This part of a liquid cold plate touches the chip and carries the coolant. Datum: centre of the chip face, Z up, ports along Y.
- Chip: 40 x 40 mm, 700 W, at most 65 °C.
- Coolant: 1 l/min of 25% glycol at 30 °C, either way; 9 bar proof. No aluminium, zinc or plain steel.
- Lid: flat, 80 x 108, at Z 18. M4 screws reach 8 mm below it at (±13.5, ±50.2) and (±32.8, ±21.5). Its pad, 51.7 wide, reaches Z 13.6; its galleries run at Y ±15.5, slanting to ±21.9 at one wall. Saddles of R8.45 about the port axis run outward from Y ±45.5; their inner ends are domed.
- Seal: endless 1.78 cord, moulded to suit.
- Fittings: G1/8 studs 8 long at (0, ±54, 18), shoulder 16.5 across, 1.5 ring in a 10.6 seat.
- Corners (±34, ±48): M6 bench bolts, or 4 mm shoulder screws passing through.
- 300 a year; no metal printing.

700 W through 16 cm² calls for copper and a lot of wetted area close to the chip. I mill the body from half-hard plate and saw 32 channels into it, 0.5 mm wide and up to 10.5 deep, leaving a 3 mm base at mid-length. A 40 mm blade just reaches full depth in the middle channels; their floors rise toward the ends with its arc.

Fin tips stand at Z 13.5, 0.1 under the pad. Vanes 4.5 mm high lead the coolant to every second channel. The others start inside forks, under the pad's galleries. Both ends are alike, turned half round, so flow can reverse.

The ports lie in the rim plane, so collars of 16.5 mm rise above it, 0.2 inside the saddles. The seal groove, 2.6 x 1.35, squeezes the cord by 24%. It bends inboard of the screws and arches over the collars.

The M4 holes are tapped 10 deep, 2 more than the screws need. The M6 threads go right through and clear the 4 mm shoulders.

The model, in build123d:

```python
"""Body."""

from functools import cache
from math import radians, sqrt, tan
from build123d import *

WIDTH, LENGTH, RIM, CORNER, EDGE = 80, 108, 18, 4, 0.4
RECESS_L, RECESS_DEEP, RECESS_R, RECESS_LIP, LEDGE = 73, 3, 2.2, 0.7, 4.5
MOUNT_X, MOUNT_Y, MOUNT_D, MOUNT_MOUTH = 34, 48, 6, (7, 2)  # ISO M6, for bolting to a test bench; mouth: across, deep
SIDE_X, SIDE_Y, END_X, END_Y = 32.8, 21.5, 13.5, 50.2  # the lid's screws
SCREW_D, SCREW_MOUTH = 4, (4.8, 1)  # ISO M4
SCREW_CORE, SCREW_TAP, SCREW_DRILL = 3.3, 10, 12
MOUNTS = [(i * MOUNT_X, j * MOUNT_Y) for i, j in ((1, 1), (1, -1), (-1, -1), (-1, 1))]
SCREWS = [(i * x, i * y) for i in (1, -1) for x, y in ((END_X, END_Y), (SIDE_X, SIDE_Y), (SIDE_X, -SIDE_Y), (END_X, -END_Y))]
WAIST_X, BAY_X, BAY_Y, SHOULDER_Y, CAVITY_RADII = 25.9, 30.6, 43, (26.5, 29.5), (5, 3, 8, 4)
NOTCH_X, NOTCH_L = 10.2, 2  # the end wall turns toward the collar as far as a cutter goes
TIPS, FLOOR, CHANNELS, PITCH = 13.5, 9, 32, 1.6
GAP, BEVEL_W = 0.5, 0.9  # channels are sawn, and bevelled at the fin tips
ROOT, SAW_D, OVERRUN = 3, 40, 1.5  # base under the channels, whose ends follow the saw and run on into the passages
RUN_OUT = sqrt((TIPS - ROOT) * (SAW_D - TIPS + ROOT))
ARM_Y, ARM_W, FLUTE_W, FLUTE_DEEP, TAPER = -34.7, 3.4, 1.5, 0.3, 3.5
ARM_IN, ARM_OUT = ARM_Y + ARM_W / 2, ARM_Y - ARM_W / 2
VANES = [  # from the left: y where it forks into two fins, its width at the waist and foot, its course
    (-27.5, 0.8, 1.5, [(-24.6, -30.5), (-23.8, -33.5)]),
    (-22, 0.9, 1.5, [(-21.2, -26), (-20.9, -30), (-20.3, -33.5)]),
    (-21, 0.9, 1.5, [(-17.6, -25), (-16.9, -29), (-16.6, -33.5)]),
    (-20, 0.9, 1.5, [(-14.3, -24), (-13.1, -28), (-13.2, -33.5)]),
    (-18.5, 0.9, 1.5, [(-11, -22.5), (-9.5, -26.8), (-9.6, -33.5)]),
    (-17, 0.9, 0.8, [(-8.2, -20.3), (-6.8, -23.4), (-4.6, -25.8)]),
    (-17, 1, 1.4, [(-4.9, -20.5), (-4.5, -25), (-5.2, -30.5)]),
    (-17, 0.9, 0.8, [(-1.6, -20.5), (-0.9, -23.2), (-0.8, -26.3)]),
    (-17, 1.2, 2.4, [(1.9, -20.5), (1.9, -23.3), (-0.8, -26.3), (-4.2, -29.6), (-5.8, -33.5)]),
    (-17, 1.2, 4.2, [(5.2, -20.5), (5.5, -24.2), (2.9, -28.8), (1.2, -33), (3.3, -36.7), (7.4, -40), (12.4, -44.4)]),
    (-17, 0.9, 0.8, [(8.7, -21), (8.7, -24.4), (4, -27.3)]),
    (-17, 0.9, 0.9, [(11.9, -21), (11.9, -25.8), (6.8, -32.3)]),
    (-17, 0.9, 0.8, [(15.1, -21.3), (15.1, -25.4), (9.8, -29)]),
    (-17, 0.9, 1.5, [(18.2, -21.6), (18, -26.8), (12, -33.7)]),
    (-17, 0.8, 1.5, [(21.1, -22), (20.7, -27.6), (16.8, -33.7)]),
    (-17, 0.8, 1.5, [(23.7, -23), (23.5, -29), (21.2, -33.7)]),
]  # the closest vanes are merged to let a cutter between them
FORKS = [y for y, *_ in VANES + VANES[-1:]]
RIBS = [  # width at the head, waist and foot; course
    ((1.2, 1.2, 1.8), [(1.8, -31), (4.5, -31), (7.5, -32.8), (11, -34.3)]),  # root of the short arm
    ((0.9, 0.9, 0.9), [(3.8, -37.4), (6.8, -36.3), (10, -35)]),  # strut
    ((3, 0.9, 1.5), [(27.5, -26.3), (26.9, -30), (25.5, -33.5)]),  # vane from the side wall
]
LONG_ARM = [(-7, ARM_IN, 3), (-5.2, -27.5, 0), (-4.8, -40, 0), (-5.8, -42, 0), (-7, ARM_OUT, 3.5)]  # its inner end: x, y, radius
SHORT_ARM = [(9.5, ARM_IN, 3), (6.5, -32, 0), (10, ARM_OUT, 3)]
CROTCH_R = 0.8  # where two vanes meet at a sharp angle
CROTCHES = [(-5, -24.8), (-4.4, -28.8), (-0.3, -25), (5.7, -25.8), (12, -27.4), (2.5, -30.4), (5, -37.4), (9, -35), (13.4, -33), (18, -33)]
FLUTES = [(12, 28), (-28, -12)]  # along each arm: from x, to x
TRUNK = [(-47, 0, 6.6, 24.6), (-45, 0, 6.35, 24.35), (-42.5, -0.5, 5.4, 23.1), (-40.5, -1.7, 4.4, 20.9), (-38.7, -3.2, 3.6, 18.4),
         (-36.8, -4.7, 2.9, 16.2), (-35, -5.8, 2.4, 14.6), (-33.5, -6, 1.8, 13.8), (-32, -5.8, 0.9, 13.1)]  # y, x, half width, top
COLLAR_D, COLLAR_L = 16.5, 7
G_MAJOR = 9.728
G_DRILL = 8.8
PORT_TAP, PORT_DEEP, PORT_SEAT = 10.2, 11.6, (10.6, 2.6)
PORT_MOUTH, PORT_LEAD = 11.4, 20  # a cone, wider than the ring, leads it into its seat
OUTLET_D, OUTLET_Y, OUTLET_L, OUTLET_SLANT, OUTLET_TURN = 5.5, -48.5, 11.3, 21, 40  # slants out through the trunk's flank
GROOVE_W = 2.6
GROOVE_DEEP = 1.35
SEAL_X, SEAL_BEND, SEAL_CUT = 34, 4.1, 7.5
ARCH_Y = 51.9
ARCH_TURN = 1.6
SADDLE_PLAY = 0.2
SADDLE_R = COLLAR_D / 2 + SADDLE_PLAY
LIP = 1
LIP_X = sqrt((SADDLE_R + LIP) ** 2 - LIP ** 2)
BELOW = (Align.CENTER, Align.CENTER, Align.MAX)
ENDS = [Rot(0, 0, 0), Rot(0, 0, 180)]
PORTS = [end * Pos(0, -LENGTH / 2, RIM) * Rot(90, 0, 0) for end in ENDS]
OUTLETS = [end * Pos(0, OUTLET_Y, RIM) * Rot(0, -OUTLET_TURN, 0) * Rot(90 - OUTLET_SLANT, 0, 0) for end in ENDS]


def channel_x(i):
    return (i - (CHANNELS - 1) / 2) * PITCH


def channel(i):
    """It lies inside a fork at one end and opens into a passage at the other: x, its two forks, the saw's two centres."""
    near, far = FORKS[max((i + 1) // 2, 1)], -FORKS[max((CHANNELS - i) // 2, 1)]
    return channel_x(i), (near, far), (near + RUN_OUT - OVERRUN * (i % 2), far - RUN_OUT + OVERRUN * (1 - i % 2))


def both_ends(shape):
    return [end * shape for end in ENDS]


def outline(recessed=False):
    with BuildSketch() as s:
        RectangleRounded(WIDTH, LENGTH, CORNER)
        if recessed:
            with GridLocations(WIDTH, 0, 2, 1):
                RectangleRounded(2 * RECESS_DEEP, RECESS_L, RECESS_R, mode=Mode.SUBTRACT)
            fillet(s.vertices().group_by(lambda v: (abs(round(v.X)), -abs(round(v.Y))))[-1], RECESS_LIP)
    return s.sketch


def cavity():
    x, y = NOTCH_X - NOTCH_L, BAY_Y + NOTCH_L
    with BuildSketch() as s:
        with BuildLine():
            FilletPolyline((0, 0), (WAIST_X, 0), (WAIST_X, SHOULDER_Y[0]), (BAY_X, SHOULDER_Y[1]), (BAY_X, BAY_Y), (NOTCH_X, BAY_Y), (x, y), (0, y),
                           radius=[0, 0, *CAVITY_RADII, 0, 0], close=True)
        make_face()
        mirror(about=Plane.XZ)
        mirror(about=Plane.YZ)
    return s.sketch


def seal_line():
    """In plan, a quarter of the seal: from the middle of a side, inboard of two screws, to the collar's crown."""
    x, y, peak = END_X - SEAL_BEND, END_Y - SEAL_BEND, SIDE_X - 2 * SEAL_BEND
    flank = (SEAL_X - peak) * tan(radians(30))
    with BuildLine() as line:
        FilletPolyline((SEAL_X, 0), (SEAL_X, SIDE_Y - flank), (peak, SIDE_Y), (SEAL_X, SIDE_Y + flank), (SEAL_X, y - SEAL_CUT),
                       (SEAL_X - SEAL_CUT, y), (x, y), (x, ARCH_Y), (0, ARCH_Y), radius=[SEAL_BEND] * 6 + [ARCH_TURN])
    return line.wire()


def groove():
    with BuildSketch() as s:
        add(Face(seal_line().offset_2d(GROOVE_W / 2)))
        split(bisect_by=Plane.YZ)
        split(bisect_by=Plane.XZ, keep=Keep.BOTTOM)
        mirror(about=Plane.XZ)
        mirror(about=Plane.YZ)
    return s.sketch


def saddle(below=0):
    """In section across the ports, all that lies at least so far below the lid's underside: its saddle, round lips and flat."""
    with BuildSketch(Plane.XZ) as s:
        Circle(SADDLE_R - below)
        with Locations((0, -below)):
            Rectangle(2 * LIP_X + 1, RIM, align=(Align.CENTER, Align.MAX))
        fillet(s.vertices().sort_by_distance((0, 0))[:2], LIP + below)
    return s.sketch


def rib(widths, course, heading=None):
    """A curved wall in plan, which tapers from its head and flares into its foot."""
    head, waist, foot = widths
    course = [Vector(p) for p in course]
    spine = Edge.make_spline(course, [(heading or course[1] - course[0]).normalized(), (course[-1] - course[-2]).normalized()])
    sides, steps = ([], []), round(spine.length)
    for t in (k / steps for k in range(steps + 1)):
        a, b = (max(1 - u * spine.length / TAPER, 0) for u in (t, 1 - t))
        width = waist + (head - waist) * a * a * (3 - 2 * a) + (foot - waist) * b * b
        for side, turn in zip(sides, (90, -90)):
            side.append(spine @ t + (spine % t).rotate(Axis.Z, turn) * width / 2)
    with BuildSketch() as s:
        with BuildLine():
            for side in sides:
                Spline(side)
            for k in (0, -1):
                Line(sides[0][k], sides[1][k])
        make_face()
    return s.sketch


def manifold():
    """In plan: half of the field that the fins are sawn from, and the vanes and arms at that end."""
    with BuildSketch() as s:
        for k, y in enumerate(FORKS):
            with Locations((-BAY_X, y)):
                Rectangle(BAY_X + channel_x(2 * k + 0.5), -y, align=Align.MIN)
        with Locations(*[(channel_x(2 * k - 1), y) for k, y in enumerate(FORKS)]):
            Circle(PITCH / 2, mode=Mode.SUBTRACT)
        for k, (y, waist, foot, course) in enumerate(VANES):
            add(rib((PITCH, waist, foot), [(channel_x(2 * k), y), *course], Vector(0, -1)))
        for widths, course in RIBS:
            add(rib(widths, course))
        for wall, end in ((-BAY_X - 1, LONG_ARM), (BAY_X + 1, SHORT_ARM)):
            with BuildLine():
                FilletPolyline((wall, ARM_IN), *[p[:2] for p in end], (wall, ARM_OUT), radius=[0, *[p[2] for p in end], 0], close=True)
            make_face()
        fillet([s.vertices().sort_by_distance(p)[0] for p in CROTCHES], CROTCH_R)
    return s.sketch


@cache
def trunk():
    """The horn that runs down from the collar into the long arm."""
    with BuildPart() as p:
        for y, x, half, top in TRUNK:
            with BuildSketch(Plane.XZ.offset(-y)):
                with BuildLine():
                    arch = ThreePointArc((x - half, top - half), (x, top), (x + half, top - half))
                    Polyline(arch @ 1, (x + half, FLOOR - 1), (x - half, FLOOR - 1), arch @ 0)
                make_face()
        loft()
    return p.part


# the chip face is flat within 0.02, Ra 0.8; deburred, flushed and, with its lid on, tested for leaks
with BuildPart() as p:
    extrude(outline(), LEDGE)
    extrude(outline(recessed=True), RIM)
    levels = p.edges().group_by(Axis.Z)
    chamfer(levels[0] + levels[-1], EDGE)
    # cavity, then vanes and arms
    extrude(Pos(Z=FLOOR) * cavity(), RIM, dir=(0, 0, 1), mode=Mode.SUBTRACT)
    with BuildSketch(Plane.XY.offset(FLOOR)):
        add(both_ends(manifold()))
    extrude(amount=TIPS - FLOOR)
    with BuildSketch(Plane.XY.offset(TIPS)):
        for a, b in FLUTES:
            with Locations(*both_ends(Pos((a + b) / 2, ARM_Y))):
                SlotCenterToCenter(b - a, FLUTE_W)
    extrude(amount=-FLUTE_DEEP, mode=Mode.SUBTRACT)
    # trunks, collars, seal groove and ports
    add(both_ends(trunk()))
    with Locations(*PORTS):
        Cylinder(COLLAR_D / 2, COLLAR_L, align=BELOW)
    with BuildPart(mode=Mode.SUBTRACT):
        extrude(Pos(Z=RIM - GROOVE_DEEP) * groove(), COLLAR_D, dir=(0, 0, 1))
        extrude(Pos(Z=RIM) * saddle(GROOVE_DEEP), LENGTH, both=True, mode=Mode.SUBTRACT)
    with Locations(*PORTS):
        Hole(G_DRILL / 2, PORT_DEEP)
        Hole(G_MAJOR / 2, PORT_TAP)
        CounterSinkHole(PORT_SEAT[0] / 2, PORT_MOUTH / 2, PORT_SEAT[1], 2 * PORT_LEAD)
    with Locations(*OUTLETS):
        Cylinder(OUTLET_D / 2, OUTLET_L, align=BELOW, mode=Mode.SUBTRACT)
    # tapped holes
    with Locations(*[(x, y, RIM) for x, y in MOUNTS]):
        CounterBoreHole(MOUNT_D / 2, MOUNT_MOUTH[0] / 2, MOUNT_MOUTH[1])
    with Locations(*[(x, y, RIM) for x, y in SCREWS]):
        CounterBoreHole(SCREW_D / 2, SCREW_MOUTH[0] / 2, SCREW_MOUTH[1], SCREW_TAP)
        Hole(SCREW_CORE / 2, SCREW_DRILL)
    # channels
    with BuildSketch(Plane.XY.offset(TIPS)):
        for x, (near, far), _ in map(channel, range(1, CHANNELS - 1)):
            with Locations((x, (near + far) / 2)):
                SlotOverall(far - near, BEVEL_W, rotation=90)
    extrude(amount=GAP - BEVEL_W, taper=45, mode=Mode.SUBTRACT)
    for x, _, (a, b) in map(channel, range(CHANNELS)):
        with BuildSketch(Plane.YZ.offset(x - GAP / 2)):
            with Locations(((a + b) / 2, ROOT + SAW_D / 2)):
                SlotCenterToCenter(b - a, SAW_D)
    extrude(amount=GAP, mode=Mode.SUBTRACT)

result = p.part
```
